To set a robot's shoulder joint to zero, a technician drops a 3 mm pin through a fixed part into a hole in the swinging arm. This fixed part lies on a level pad with two M4 threads 18 mm apart. From the midpoint between them, the pin stands 22 mm toward the arm, square to the line of the threads. The arm's hole lies 97 mm above the joint's axis, which is parallel to that 22 mm direction, and the arm passes less than 2 mm below the level of the pad, so nothing may hang down. Only the pin's side force acts. The place is open to spatter; 400 a year are wanted.

A flat plate on top of the pad keeps clear of the arm below. It is 34 × 37 mm, cut by laser from 2 mm DC01 and powder coated; the pin's slot must stay free of powder.

The pin goes through a slot 3.1 mm wide. Only its width sets the angle: ±0.05 mm at 97 mm is 0.03°. The slot is 11 mm long in the direction of the joint's axis, where position doesn't matter, so casting and assembly errors that way can't stop the pin.

Two 4.5 mm holes take the M4 screws. Their play of ±0.25 mm would be 0.15° or more at the pin, more than the slot's own. The plate must therefore be set once to the arm, tightened, and then left in place when the joint is serviced.

The model, in CadQuery:

```python
"""Zero plate. Its underside, which lies on the pad, is at z = 0 (PAD_TOP is the pad's height on the robot).
The midpoint between the two threads is at x = 150, y = -38; the arm lies toward -y, and the pin stands at y = -60."""

import cadquery as cq

J2_X = 150
CLEAR = {3: 3.4, 4: 4.5, 5: 5.5, 6: 6.6, 8: 9, 10: 11}

ZERO_SCREWS = [(J2_X - 9, -38), (J2_X + 9, -38)]
THICK = 2

result = (
    cq.Workplane("XY")
    .center(J2_X, (-29 - 66) / 2)
    .rect(34, 37)
    .extrude(THICK)
    .edges("|Z")
    .fillet(2)
    .faces(">Z")
    .workplane(origin=(0, 0, 0))
    .pushPoints(ZERO_SCREWS)
    .hole(CLEAR[4])
    .faces(">Z")
    .workplane(origin=(J2_X, (-63 - 52) / 2, 0))
    .slot2D(11, 3.1, 90)  # a pin of 3 drops through its slot into the arm's lug
    .cutThruAll()
)
```
